A robot's base has a cable loop rolling round its pedestal. This piece guards the left half of that space. Heights count from the foot's top face, radii from the turning axis, angles from the rear round the left side.

- It seats on a collar of Ø420, 22 mm high, with radial M5 threads at 52°, 110° and 165°, 11 mm up.
- At the front (180°) it meets the right half, whose inner strip has M5 threads at 177°, 85 and 255 mm up.
- The column turning above comes down to 346 mm.
- A pin on the column sweeps out to radius 207 near the top.
- At the rear a stop mechanism fills the space beyond 207 mm behind the axis, and its tooth reaches 52 mm to either side of the centre line.
- A duct covers the rear as far as 156 mm to the side and 272 mm up. Leads pass from it into the drum, and this piece must come off with the duct in place.
- Hosing down and knocks; 400 a year.

It is a guard with no load, but it must be round, thin and stiff enough for a knock. I cut it from 2 mm DC01 sheet by laser, roll it to an inside diameter of 420 mm so that it lies on the collar, and paint it.

It stands on the foot and is 341 mm high, which leaves 5 mm under the turning column. The inside radius of 210 clears the pin by 3 mm. The rear edge stops at 19.5°, about 70 mm to the side, so the stop's tooth passes freely. At the front it ends at 179.8°, just short of the other half.

Up to 274 mm high, everything from the rear to 47.5° is cut away. The duct covers nearly all of it: the leads pass through, and the half pulls away sideways without touching them. Three Ø5.5 holes near the bottom and two at the front joint take the M5 screws.

CAD program (CadQuery, mm):

```python
"""Left drum half. z = 0 lies 40 mm under the foot's top face, on the turning axis; the rear is +x and the left side -y."""

import math
import cadquery as cq

FOOT_HEIGHT = 40
DRUM_R, DRUM_SHEET, DRUM_TOP, DRUM_ENDS = 212, 2, 381, (19.5, 179.8)  # a half's ends, in degrees from the rear
DRUM_SCREW_ANGLES, DRUM_SCREW_Z, SEAM_SCREW_Z, SEAM_ANGLE = (52, 110, 165), 51, (125, 295), 3
DRUM_OPENING = (47.5, 314)  # degrees from the rear and height; a half is cut away inside the duct, so that the leads pass and it comes off with the duct in place
CLEARANCE = {3: 3.4, 4: 4.5, 5: 5.5, 6: 6.6, 8: 9, 10: 11}


def polar(r, angle):
    return r * math.cos(math.radians(angle)), r * math.sin(math.radians(angle))


def radial(r, angle, z):
    """The plane that touches an upright cylinder."""
    return cq.Plane(origin=(*polar(r, angle), z), xDir=(0, 0, 1), normal=(*polar(1, angle), 0))


DRUM_INSIDE = DRUM_R - DRUM_SHEET
DRUM_HOLES, SEAM_HOLES = [(angle, DRUM_SCREW_Z) for angle in DRUM_SCREW_ANGLES], [(180 - SEAM_ANGLE, z) for z in SEAM_SCREW_Z]


def drum_shell(holes):
    shell = (
        cq.Workplane("XZ")
        .moveTo(DRUM_INSIDE, FOOT_HEIGHT)
        .rect(DRUM_SHEET, DRUM_TOP - FOOT_HEIGHT, centered=False)
        .revolve(DRUM_ENDS[1] - DRUM_ENDS[0], (0, 0, 0), (0, 1, 0))
        .rotate((0, 0, 0), (0, 0, 1), DRUM_ENDS[0])
    )
    opening = (
        cq.Workplane("XZ")
        .moveTo(DRUM_R, 0)
        .rect(12, 2 * DRUM_OPENING[1])
        .revolve(DRUM_OPENING[0], (0, 0, 0), (0, 1, 0))
    )
    shell = shell.cut(opening)
    for angle, z in holes:
        shell = shell.cut(cq.Workplane(radial(DRUM_INSIDE - 1, angle, z)).circle(CLEARANCE[5] / 2).extrude(5))
    return shell


def make_drum_left():
    return drum_shell(DRUM_HOLES + SEAM_HOLES).mirror("XZ")


result = make_drum_left()
```
